Design the cover-side jaw of a floating spindle brake, 400 a year. It holds one pad and reaches over the disc to the cylinder body. In mm: z tailward from the rear cover, u outward from the spindle axis, v across.

- Disc: 168 across, z 10 to 14, hub 100.
- Pad: 3 thick, 24 wide, mean radius 71.5, 82 long, round-ended; 0.5 off the open disc; 8.7 kN pressure, 2.6 kN drag.
- Cylinder body: seated at z 22; three M8 screws, u 96, v 0 and ±31.
- Two spring straps, 26 wide, z 3 to 3.8, 1.4 kN each, leaning 40° from v. Two 5 mm rivets each: u 45, v ±41.5; u 55, v ±49.9.
- Guide screws: 10 mm, u 75.5, v ±51; must take no torque.
- Return springs: 20 outside, 17.5 long, u 70.5, v ±67.5, far ends at z 19.
- Opposite pad's carrier: slides behind the disc, out to u 86.

Open, the jaw rests on the cover.

The jaw is an L milled from C45 flat bar and blackened: an 8 mm plate between cover and disc, and a bridge from u 87 to 110 that rises to z 22. The bridge clears the disc's rim by 3. At its root the pad bends the plate with 8,700 x 18 / (82 x 8² / 6) = 179 MPa, if only the 82 mm beside the pad carry.

The pad sits 1.5 deep in a pocket with 0.05 of play at each end, so the bond takes the drag first: 2,600 / 1,890 mm² = 1.4 MPa. Should it let go, the end wall holds the pad: 2,600 / (24 x 1.5) = 72 MPa.

Recesses 3.8 deep in the back give the straps room to bend while the jaw lies flat on the cover. Under the rivets 2.5 mm remain, which see 700 / (5.1 x 2.5) = 55 MPa. Counterbores keep the rivet heads away from the disc.

The guide holes are 10.2, so the straps take the torque before a screw touches. Pockets 6.5 deep seat the return springs. The bridge is tapped for the body's three M8 screws.

The part in FreeCAD (millimetres):

```python
"""Caliper jaw."""

import math

import FreeCAD as App
import Part
from FreeCAD import Vector

PITCH = {4: 0.7, 5: 0.8, 6: 1, 8: 1.25, 10: 1.5, 12: 1.75}
REAR_END_X = 377
DISC_X = 387
DISC_D = 168
TAIL_FLANGE_D = 104
PAD_R, PAD_W, PAD_ARC, PAD_T, PAD_SUNK, PAD_PLAY = 71.5, 24, 48, 3, 1.5, 0.1  # the pocket's walls hold the pad if its bond lets go
STROKE = 0.5  # of each pad; outlasts the caliper's tolerances and the warm shaft's growth
JAW_T = DISC_X - STROKE - PAD_T + PAD_SUNK - REAR_END_X
CALIPER_X = 399
CALIPER_R = 110
CALIPER_HALF = 41
CALIPER_FILLET = 5
CALIPER_THROAT_D = TAIL_FLANGE_D + 3
BRIDGE_R, BRIDGE_ROOT_R, EAR_INNER, EAR_HALF = DISC_D / 2 + 3, 1, 60, 79
STRAP_LUG = (38, 44)  # the plate's corner, which reaches over a strap
JAW_OUTLINE = (STRAP_LUG, (EAR_INNER, EAR_HALF), (94, EAR_HALF), (CALIPER_R, CALIPER_HALF))  # the outline is one half
CALIPER_SCREWS, CALIPER_THREAD_L = [(96, v) for v in (-31, 0, 31)], 14
PISTON_R = 70.5  # pistons and return springs stand in one line, so that the pad carrier isn't cocked
SPRINGS, GUIDES = ([(u, -v), (u, v)] for u, v in ((PISTON_R, 67.5), (75.5, 51)))
GUIDE_HOLE = 10.2  # wider than the straps stretch, so that no torque reaches the screws
SPRING_X = REAR_END_X + 1.5
SPRING_POCKET_D = 20.5
ANCHOR_R, ANCHOR_ANGLE, ANCHOR_LEAN = 91, 82, 42  # where a strap's far end is clamped to the cover, beside the caliper's middle, and the strap's lean from the tangent there
STRAP_W, STRAP_T, STRAP_REACH, STRAP_END_R = 26, 0.8, 58, 6.5  # the reach is to the rivets; 1.44 kN in each strap at 370 N m
CLAMP_T = 3
POST_X = REAR_END_X + CLAMP_T + STRAP_T
STRAP_ROOM, STRAP_PLAY = (32, 50, 8.5), 2  # recess in the jaw's back, and its play at the strap's end
RIVET_D = 5.1
RIVET_WEB, RIVET_SINK_D = 2.5, 9  # the set heads lie in counterbores, away from the disc
Z = Vector(0, 0, 1)
ANCHOR = (App.Placement(Vector(0, 0, 0), App.Rotation(Z, ANCHOR_ANGLE))
          * App.Placement(Vector(ANCHOR_R, 0, 0), App.Rotation(Z, -ANCHOR_LEAN)))


def about_caliper(spots):
    """Spots of an anchor, as spots of the caliper's outline on both its sides."""
    places = [ANCHOR.multVec(Vector(u, v, 0)) for u, v in spots]
    return [(place.x, side * place.y) for side in (1, -1) for place in places]


RIVET_HOLES = [(side * (STRAP_W / 2 - STRAP_END_R), -STRAP_REACH) for side in (-1, 1)]
RIVETS = about_caliper(RIVET_HOLES)
STRAP_ROOM_AT = (0, STRAP_ROOM[1] / 2 - STRAP_REACH - STRAP_END_R - STRAP_PLAY)


def caliper_corners(half):
    """A caliper piece's corners, anticlockwise, from those of one half."""
    return [*[(u, -v) for u, v in half], *half[::-1]]


def round_upright(solid, radius):
    """The solid with its upright edges rounded."""
    edges = [e for e in solid.Edges if e.BoundBox.ZLength > 0.1]
    return solid.makeFillet(radius, edges)


def caliper_plate(half, thickness):
    points = [Vector(u, v, 0) for u, v in caliper_corners(half)]
    plate = Part.Face(Part.makePolygon(points + points[:1])).extrude(Vector(0, 0, thickness))
    plate = round_upright(plate, CALIPER_FILLET)
    throat = Part.makeCylinder(CALIPER_THROAT_D / 2, thickness)
    throat.rotate(Vector(0, 0, 0), Z, 180)  # keeps the seam out of the plate
    return plate.cut(throat)


def pad_outline(play=0):
    half_w = (PAD_W + play) / 2
    inner, outer = PAD_R - half_w, PAD_R + half_w
    end = math.radians(PAD_ARC / 2)

    def polar(radius, angle):
        return Vector(radius * math.cos(angle), radius * math.sin(angle), 0)

    def tip(side):
        along = Vector(-math.sin(side * end), math.cos(side * end), 0)
        return polar(PAD_R, side * end) + along * (side * half_w)

    arcs = [
        Part.Arc(polar(outer, -end), polar(outer, 0), polar(outer, end)),
        Part.Arc(polar(outer, end), tip(1), polar(inner, end)),
        Part.Arc(polar(inner, end), polar(inner, 0), polar(inner, -end)),
        Part.Arc(polar(inner, -end), tip(-1), polar(outer, -end)),
    ]
    return Part.Face(Part.Wire([arc.toShape() for arc in arcs]))


def cylinders(spots, diameter, bottom, length):
    return [Part.makeCylinder(diameter / 2, length, Vector(u, v, bottom)) for u, v in spots]


height = CALIPER_X - REAR_END_X
jaw = caliper_plate(JAW_OUTLINE, height)

# room for disc and pad carrier
room = Part.makeBox(BRIDGE_R, 2 * EAR_HALF, height, Vector(0, -EAR_HALF, JAW_T))
root = [e for e in room.Edges if (e.CenterOfMass - Vector(BRIDGE_R, 0, JAW_T)).Length < 0.01]
jaw = jaw.cut(room.makeFillet(BRIDGE_ROOT_R, root))

pad = pad_outline(PAD_PLAY)
pad.translate(Vector(0, 0, JAW_T - PAD_SUNK))
jaw = jaw.cut(pad.extrude(Vector(0, 0, PAD_T)))

for hole in cylinders(SPRINGS, SPRING_POCKET_D, SPRING_X - REAR_END_X, height):
    jaw = jaw.cut(hole)
for hole in cylinders(GUIDES, GUIDE_HOLE, 0, height):
    jaw = jaw.cut(hole)

# room for the straps
room_l, room_w, room_r = STRAP_ROOM
room_h = POST_X - REAR_END_X
corner = Vector(STRAP_ROOM_AT[0] - room_l / 2, STRAP_ROOM_AT[1] - room_w / 2, 0)
strap_room = round_upright(Part.makeBox(room_l, room_w, room_h, corner), room_r)
strap_room = strap_room.transformed(ANCHOR.toMatrix())
jaw = jaw.cut(strap_room)
strap_room.rotate(Vector(0, 0, room_h / 2), Vector(1, 0, 0), 180)  # over to the other side
jaw = jaw.cut(strap_room)

rivet_seat = POST_X - REAR_END_X + RIVET_WEB
for hole in cylinders(RIVETS, RIVET_D, 0, height) + cylinders(RIVETS, RIVET_SINK_D, rivet_seat, height):
    jaw = jaw.cut(hole)

for hole in (cylinders(CALIPER_SCREWS, round(8 - PITCH[8], 1), 0, height)
             + cylinders(CALIPER_SCREWS, 8, height - CALIPER_THREAD_L, CALIPER_THREAD_L)):
    jaw = jaw.cut(hole)

result = jaw.removeSplitter()
Part.show(result)
```
